Office workers of up to 110 kg sit all day on this cushion, which lies under a thin fabric cover on a plywood pan 14 mm thick, 467 mm wide and 447 mm long with rounded corners. The pan is flat from its rear edge to 354 mm ahead of it, then bends down on a 120 mm radius to 33 degrees, and has eight 50 mm holes through it. Armrest posts stand 255 mm either side of the centreline and the back's support 28 mm behind the pan's rear edge; nobody may feel the pan's edges, least of all under the thighs. We make 50,000 a year.

The cushion is polyurethane foam, moulded to shape and glued to the pan. Cutting it from slab would leave the curved underside and the rounded edges to be trimmed by hand.

It is 41 mm thick over the middle of the pan. It also wraps the pan's edge down to the underside: about 18 mm beyond it at the sides and rear and 26 mm at the front, where the thighs press. At 504 mm wide it leaves 3 mm a side to the arm posts for the cover.

The top falls away at the front, following the pan's bend. Across its width it is dished, about 5 mm higher toward the sides than in the middle, so the sitter settles centrally. The upper edge is rounded by about 30 mm and the lower by about 15, so that the cover lies without creases. The pan's holes let air out as the foam is squeezed.

CAD program (FreeCAD, mm):

```python
"""Seat foam, front toward -y. The origin is on the centreline, 206 mm ahead of the pan's rear edge and 0.5 mm below its flat underside."""

import math

import FreeCAD as App
import Part
from FreeCAD import Vector

SEAT_PLAN = [(241, -235, 70, 17), (231, 212, 90, 13)]
SEAT_FRONT_BOW, SEAT_EDGE, SEAT_UNDER_EDGE, SEAT_DISH = 33, 30, 16, 4
SEAT_TOP = [(-285, 8), (-220, 38), (-150, 52), (-60, 56), (40, 56), (140, 57), (245, 58)]
PAN_PLAN, PAN_FRONT_BOW = [(222, -210, 51, 16), (213, 194, 71, 12)], 31
CLOTH_T = 0.5
PAN_T = 14
WATERFALL_Y, WATERFALL_R, WATERFALL_ANGLE = -148, 120, 33


def tan(degrees):
    return math.tan(math.radians(degrees))


def toward(centre, radius, point):
    """The point at this radius from the centre, in the direction of another point."""
    return centre + (point - centre).normalize() * radius


def round_centre(side_a, side_b, radius, corner):
    """The centre of the round that touches two side circles from within, near their corner."""
    (centre_a, radius_a), (centre_b, radius_b) = side_a, side_b
    a, b = radius_a - radius, radius_b - radius
    between = centre_b - centre_a
    length = between.Length
    along = (length**2 + a**2 - b**2) / (2 * length)
    foot = toward(centre_a, along, centre_b)
    across = Vector(-between.y, between.x, 0).normalize() * math.sqrt(a**2 - along**2)
    return min((foot + across, foot - across), key=lambda p: p.distanceToPoint(corner))


def plan_block(right, front_bow, inset=0):
    """A block from z = -100 to 100, from the right corners (x, y, radius, bow of the next side)."""
    (x0, y0, front_radius, side_bow), (x1, y1, back_radius, back_bow) = right
    corners = [Vector(x, y, -100) for x, y in [(x0, y0), (x1, y1), (-x1, y1), (-x0, y0)]]
    radii = [front_radius, back_radius, back_radius, front_radius]
    bows = [side_bow, back_bow, side_bow, front_bow]

    # centre and radius of each side, counterclockwise from the right
    sides = []
    for i, bow in enumerate(bows):
        start, end = corners[i], corners[(i + 1) % 4]
        chord = end - start
        radius = (chord.Length**2 / 4 + bow**2) / (2 * bow)
        inward = Vector(-chord.y, chord.x, 0).normalize()
        sides.append(((start + end) * 0.5 + inward * (radius - bow), radius))

    # all sides are arcs, and stay so when set in
    rounds = []
    for i, corner in enumerate(corners):
        centre = round_centre(sides[i - 1], sides[i], radii[i], corner)
        first, last = [toward(c, r - inset, centre) for c, r in (sides[i - 1], sides[i])]
        rounds.append((first, toward(centre, radii[i] - inset, corner), last))
    edges = []
    for i, (centre, radius) in enumerate(sides):
        start, end = rounds[i][2], rounds[(i + 1) % 4][0]
        middle = toward(centre, radius - inset, (start + end) * 0.5)
        edges.append(Part.Arc(*rounds[i]).toShape())
        edges.append(Part.Arc(start, middle, end).toShape())
    return Part.Face(Part.Wire(edges)).extrude(Vector(0, 0, 200))


def under_seat(rise):
    """All below the seat's underside, raised by rise: level, then falling away at the front."""
    radius = WATERFALL_R - CLOTH_T + rise
    knee = WATERFALL_Y - radius * tan(WATERFALL_ANGLE / 2)
    side = [(-400, -300), (300, -300), (300, rise), (knee, rise), (-400, rise - (400 + knee) * tan(WATERFALL_ANGLE))]
    outline = Part.makePolygon([Vector(-300, y, z) for y, z in side + side[:1]])
    block = Part.Face(outline).extrude(Vector(600, 0, 0))
    knee_edge = min(block.Edges, key=lambda e: e.CenterOfMass.distanceToPoint(Vector(0, knee, rise)))
    return block.makeFillet(radius, [knee_edge])


def crowned(sides, top):
    """The seat's plan, closed above by its dished and rounded top."""
    profile = Part.BSplineCurve()
    profile.approximate(
        Points=[Vector(0, y, z - top) for y, z in SEAT_TOP],
        DegMin=1,
        DegMax=3,
        Continuity="C2",
        Tolerance=0.01,
        ParamType="ChordLength",
    )
    # the profile follows a parabola across the seat, from x = -300 to 300
    rise = SEAT_DISH * (300 / 200) ** 2
    dish = Part.BSplineSurface()
    dish.buildFromPolesMultsKnots(
        [[p + Vector(x, 0, z) for p in profile.getPoles()] for x, z in [(-300, rise), (0, -rise), (300, rise)]],
        [3, 3],
        profile.getMultiplicities(),
        [0, 1],
        profile.getKnots(),
        False,
        False,
        2,
        profile.Degree,
    )
    below_dish = dish.toShape().extrude(Vector(0, 0, -200))
    block = plan_block(SEAT_PLAN, SEAT_FRONT_BOW, sides).common(below_dish)
    top_face = max(block.Faces, key=lambda f: f.CenterOfMass.z)
    return block.makeFillet(SEAT_EDGE - top, top_face.Edges)


def faces_down(face):
    u0, u1, v0, v1 = face.ParameterRange
    return face.normalAt((u0 + u1) / 2, (v0 + v1) / 2).z < -0.5


def cushion(sides, top, under):
    """The seat's shape, set in by so much on its sides, top and underside."""
    body = crowned(sides, top).cut(under_seat(under))
    # the rim of the underside, without the lines across it
    rim = [e for f in body.Faces if faces_down(f) for e in f.Edges if not isinstance(e.Curve, Part.Line)]
    return body.makeFillet(SEAT_UNDER_EDGE - under, rim)


# The pan and all below it
pan_room = plan_block(PAN_PLAN, PAN_FRONT_BOW).common(under_seat(CLOTH_T + PAN_T))

result = cushion(2 * CLOTH_T, CLOTH_T, CLOTH_T).cut(pan_room)
Part.show(result)
```
